When a load sits off centre on a hand-turned steel turntable, its disc dips at the edge and needs something to slide on. Eight of these lie on the deck on a 524 mm circle, each held from above by one countersunk M6 screw in the deck plate; the disc's underside is 9 mm above the deck and must run free with a centred load. At worst, with 7,850 N on the disc's rim at 340 mm radius, one of them carries 10.2 kN, in dust and without grease. A hole for the turntable's index pin begins 34 mm outward of one pad's middle. That makes 480 a year.

With a gap of 9 mm, a pad 8 mm thick leaves the disc 1 mm free and catches it as soon as it dips. I make it of acetal, which slides dry on painted steel and can be replaced when worn.

At 50 mm across, less the screw's recess, it has about 1,800 mm² of face. The worst load on one pad then presses with 10,200 / 1,800 = 5.7 MPa, which acetal bears easily. Its edge stays 9 mm clear of the index pin's hole.

The countersink is 14.4 mm wide, so the screw's head lies 0.5 mm below the face and can't score the disc until that much has worn away. A round pad has no position to get wrong. The discs are laser-cut from sheet, then drilled and countersunk; a mould isn't needed for so plain a shape.

The model, in CadQuery:

```python
"""Slide pad."""

import cadquery as cq

CLEAR = {3: 3.4, 4: 4.5, 5: 5.5, 6: 6.6, 8: 9, 10: 11, 12: 13.5}
SUNK_HEAD = {6: 13.44, 8: 17.92}  # ISO 10642
SLIDE_PAD = (50, 8)
SLIDE_SINK = 0.5

pad = (
    cq.Workplane("XY")
    .circle(SLIDE_PAD[0] / 2)
    .extrude(SLIDE_PAD[1])
    .faces(">Z")
    .workplane()
    .cskHole(CLEAR[6], SUNK_HEAD[6] + 2 * SLIDE_SINK, 90)
)

result = pad
```
